We need 1,200 a year of a small rotor that carries the driving magnet of a magnetic coupling, on the dry side of an ROV thruster. It fits a motor shaft 4 mm in diameter that stands 20 mm out of the motor's face, with a flat on its last 12 mm. The ring magnet is 15 mm inside, 21 mm outside and 16 mm long, and must lie 15.5 to 31.5 mm from that face. Round it is a plastic cup with a 22 mm bore and a floor at 32.5 mm. From the floor a 10 mm boss reaches back to 25.5 mm. The motor gives 0.1 N m at about 4,500 rpm and 0.2 N m at peak; the coupling slips at 0.5 N m. The magnet has six radial poles.

The magnet's six radial poles close their field best through iron, so the rotor is steel. A free-cutting grade turns quickly, and zinc plating is enough in dry air.

The magnet is bonded on a 14.9 mm seat against a 17 mm collar, which sets its place without a jig. Even at the coupling's 0.5 N m the bond sees only 67 N over 750 mm², or 0.09 MPa.

The 4 mm bore is blind and 13 mm deep. It stops on the shaft's end, so the rotor's position needs no measuring either. An M3 set screw through the collar, 11.5 mm from the motor's face, bears on the flat.

The front end is hollowed to 11.2 mm, 7 mm deep. This clears the cup's boss by 0.6 mm all round and 1 mm at its end, and leaves 1.85 mm of steel under the magnet. The rotor ends flush with the magnet, 1 mm short of the cup's floor.

CAD program (FreeCAD, mm):

```python
"""Inner rotor. Its blind bore stops on the end of the motor's shaft, and the ring magnet stops on its collar.

z runs along the shaft, away from the motor; z = 0 lies 6 mm out from the motor's face.
"""

import FreeCAD as App
import Part
from FreeCAD import Vector

MOUNT_SPIGOT = 6
MOTOR_SHAFT = 4
MOTOR_SHAFT_L = 20
MAGNET_Z = 9.5
MAGNET_L = 16
INNER_ROTOR_D, INNER_ROTOR_COLLAR, INNER_ROTOR_Z, INNER_ROTOR_RECESS, ROTOR_SCREW_Z = 14.9, 17, 1, 11.2, 5.5
BARRIER_BOSS_Z = 19.5
REARWARD = Vector(0, 1, 0)


def half_section(*corners):
    """Half the section of a turned piece, through corners (diameter, z) or (diameter, z, chamfer)."""
    spots, points = [Vector(c[0] / 2, 0, c[1]) for c in corners], []
    for k, (corner, spot) in enumerate(zip(corners, spots)):
        beside = (spots[k - 1], spots[(k + 1) % len(spots)])
        points += [spot + (b - spot).normalize() * corner[2] for b in beside] if len(corner) > 2 else [spot]
    return Part.Face(Part.makePolygon(points + points[:1]))


end, floor, recess = MAGNET_Z + MAGNET_L, MOTOR_SHAFT_L - MOUNT_SPIGOT, BARRIER_BOSS_Z - 1
section = half_section((0, floor), (MOTOR_SHAFT, floor), (MOTOR_SHAFT, INNER_ROTOR_Z, 0.3), (INNER_ROTOR_COLLAR, INNER_ROTOR_Z, 0.3), (INNER_ROTOR_COLLAR, MAGNET_Z),
                       (INNER_ROTOR_D, MAGNET_Z), (INNER_ROTOR_D, end, 0.5), (INNER_ROTOR_RECESS, end), (INNER_ROTOR_RECESS, recess), (0, recess))
rotor = section.revolve(Vector(0, 0, 0), Vector(0, 0, 1), 360)
rotor = rotor.cut(Part.makeCylinder(1.5, INNER_ROTOR_COLLAR, Vector(0, 0, ROTOR_SCREW_Z), REARWARD))

result = rotor
Part.show(result)
```
